The right wall of a mower's grass catcher closes the space between a wire frame and the cloth floor and back. From the corner where the centrelines of the top and front wires meet, the top wire runs 309 mm to the rear and the front wire runs down past the floor, both 5 mm thick with 9 mm bends; the floor starts 5 mm back and 70 mm down and ends 262 mm back and 106 mm down, and from there the back rises to the top wire's rear end. Floor and back each offer a 12 mm flap lying flat against this wall's inner face, wet clippings weigh up to 30 N in all, air must escape, and 50,000 are needed a year.

Four straight edges follow the frame, so the wall is one flat die-cut panel of mesh, which lets the air out and holds the grass.

The top and front edges are hemmed round the wires, each hem leading about 19 mm back to its seam. The top hem starts 12 mm behind the front corner and stops 10 mm before the rear one, clear of the bends. The front hem begins 24 mm below the rim, so it does not overlap the top hem's tail, and it ends above the floor.

The lower and rear edges stay flat. They run 2 to 3 mm past the floor and back lines and cover the 12 mm flaps from outside, so each seam is two plain layers that a machine can reach, except along about the top 10 mm of the back's flap, where the top hem's tail lies over it as a third. The clippings press the wall outward against the stitching along these flaps, while the hems hang the panel on the wire.

CAD program (FreeCAD, mm):

```python
"""Right bag side. x runs to the rear and y up; the wires' centrelines meet at x = 188, y = 128.
The outer face is z = 0, and the hems stand inward, toward -z."""

import math
import FreeCAD as App
import Part
from FreeCAD import Vector

TIE = Vector(161, -53, 0)
WIRE_D = 5
WIRE_R = 9
BAG_TOP = 128
BAG_REAR = 497
POST_Y = TIE.x + 3 * WIRE_R
FLOOR_FRONT, FLOOR_REAR = Vector(POST_Y + WIRE_D, 58, 0), Vector(450, 22, 0)
CLOTH_T = 0.5
HEM_R = 2.6


def hem(p, q, t, r, past=15):
    """The fold that wraps cloth round a wire and leads it back to its seam."""
    p, q = Vector(*p, 0), Vector(*q, 0)
    along = q - p
    out = along.cross(Vector(0, 0, 1)).normalize()
    angle = math.radians(180 + past)
    length = (r + r * math.cos(math.radians(past)) - 0.1) / math.sin(math.radians(past))

    def on_fold(radius, a, flat=0):
        """x out of the edge, y out of the sheet, after a turn of a and a flat."""
        x = radius * math.sin(a) + flat * math.cos(a)
        y = t + r - radius * math.cos(a) + flat * math.sin(a)
        return q + out * x + Vector(0, 0, y)

    outer_start, outer_turn, outer_end = q, on_fold(r + t, angle), on_fold(r + t, angle, length)
    inner_start, inner_turn, inner_end = q + Vector(0, 0, t), on_fold(r, angle), on_fold(r, angle, length)
    profile = Part.Wire([
        Part.Arc(outer_start, on_fold(r + t, angle / 2), outer_turn).toShape(),
        Part.LineSegment(outer_turn, outer_end).toShape(),
        Part.LineSegment(outer_end, inner_end).toShape(),
        Part.LineSegment(inner_end, inner_turn).toShape(),
        Part.Arc(inner_turn, on_fold(r, angle / 2), inner_start).toShape(),
        Part.LineSegment(inner_start, outer_start).toShape(),
    ])
    return Part.Face(profile).extrude(p - q)


SIDE_SHAPE = [(POST_Y, FLOOR_FRONT.y - 2), (FLOOR_REAR.x + 2, FLOOR_REAR.y - 3), (BAG_REAR + 3, BAG_TOP), (POST_Y, BAG_TOP)]
SIDE_EDGES = [((BAG_REAR - 10, BAG_TOP), (POST_Y + 12, BAG_TOP)), ((POST_Y, BAG_TOP - 24), (POST_Y, FLOOR_FRONT.y + 6))]


def cloth(shape, edges, t=CLOTH_T):
    outline = Part.makePolygon([Vector(x, y, 0) for x, y in shape + shape[:1]])
    panel = Part.Face(outline).extrude(Vector(0, 0, t))
    for p, q in edges:
        panel = panel.fuse(hem(p, q, t, HEM_R))
    return panel.removeSplitter()


def make_left_bag_side():
    return cloth(SIDE_SHAPE, SIDE_EDGES)


result = make_left_bag_side().mirror(Vector(0, 0, 0), Vector(0, 0, 1))
Part.show(result)
```
